- This part is the spring in a vial's screw cap: it pushes a 0.05 mm aluminium facing against a glass rim, so that the facing follows waves of up to 0.1 mm.
- Datum: the inside face of the cap's roof, on the cap's axis. The part lies against it in a round well 20.05 mm across. A bead 19.9 mm across starts about 1.2 mm below the roof.
- The facing is bonded over the whole lower face. The rim presses there as a ring, 15.6 mm inside and 19.51 mm outside.
- Force from the rim: 210 N in normal closing, 290 N at most. When tight, the rim may be no more than 0.85 mm from the roof.
- It must stay in place when the cap is lifted off. The cap is polypropylene, which adhesives hold poorly.
- Cutting may vary the outline by 0.2 mm across.
- Kept from -20 to 60 °C, shielded from the liquid by the facing. Yearly need: 5 million.

The rim's ring has an area of 108 mm², so normal closing puts 2 MPa on this part. Solid polyethylene would yield only about 1% to that, 0.01 mm in a millimetre, and could not follow the waves. Closed-cell polyethylene foam of 400 kg/m³ is chosen to give about 30%. At 1 mm thick that is 0.3 mm of travel, three times the waves, and it leaves the rim 0.75 mm from the roof with the facing included. The squeeze at 210 and 290 N is still to be tested.

Since glue is unreliable here, the outline does the holding. At 20.5 mm across, the disc is 0.45 mm tight in the well and, when free, 0.6 mm wider than the bead. One cut 0.2 mm small is still 0.25 mm tight.

It stays a plain disc of stock thickness, so a steel-rule die cuts it from strip in one stroke, and either face can take the facing.

The part in CadQuery (millimetres):

```python
"""Liner backing, as it lies in the upright cap: the facing's side is on z = 0, and the cap's roof (the brief's datum) is at z = 1."""

import cadquery as cq

LINER_D = 20.5  # tight in the well and caught behind the bead
BACKING_T = 1
thickness = BACKING_T

result = cq.Workplane("XY").circle(LINER_D / 2).extrude(thickness)
```
